A flat link stops each cabinet door when it stands open. Its two ends run on upright shoulder screws, one on the door and one on the frame. Both screws need the same small bracket, and that's what I'd like from you.

- Each bracket sits on a flat upright sheet: 1.5 mm on the door, 2 mm on the frame.
- The screw's axis is 25 mm from that sheet. Its thread is M6, 9 mm long, and it goes in without a nut.
- The link is 20 mm wide and lies against the bracket. On the frame, the sheet is flat only from 8.5 mm beyond that face.
- Along the sheet, 58 mm are free on each side of the screw.

Allow for a 50 N shove at the door's edge, 433 mm from the hinge. The link pulls 68 mm from the hinge: 50 × 433 / 68 = 318 N, level. Eight brackets a cabinet, 960 a year.

A short piece of 40 × 25 × 5 angle serves both places, turned over for the frame. It is S235, sawn to 50 mm, drilled, tapped and welded to its sheet, with the thread masked when the powder goes on.

The 40 mm leg stands out from the sheet. The M6 hole is 25 mm along it, which leaves 15 mm beyond the axis, so the rounded end of the 20 mm link lies wholly on metal. At 5 mm thick the leg holds five turns of thread and needs no nut.

The 25 mm leg lies on the sheet. On the frame 8.5 mm of it stand clear of the flat, and 16.5 mm remain to weld.

Strength isn't the limit. If all 318 N pulled sideways, 20 mm from the upright leg, a section 50 mm deep and 5 mm thick would see 3 MPa. The length is there to spread the pull over the thin door sheet.

CAD program (FreeCAD, mm):

```python
"""Stay bracket."""

import FreeCAD as App
import Part
from FreeCAD import Vector

ANGLE_T = 5
STAY_REACH = 25
STAY_LEGS = (40, 25)
STAY_BRACKET_L = 50

length = STAY_BRACKET_L
legs = STAY_LEGS
hole = 6
reach = STAY_REACH

base = Part.makeBox(length, legs[0], ANGLE_T, Vector(-length / 2, 0, 0))
upright = Part.makeBox(length, ANGLE_T, legs[1], Vector(-length / 2, 0, 0))
drill = Part.makeCylinder(hole / 2, ANGLE_T, Vector(0, reach, 0))

result = base.fuse(upright).removeSplitter().cut(drill)
Part.show(result)
```
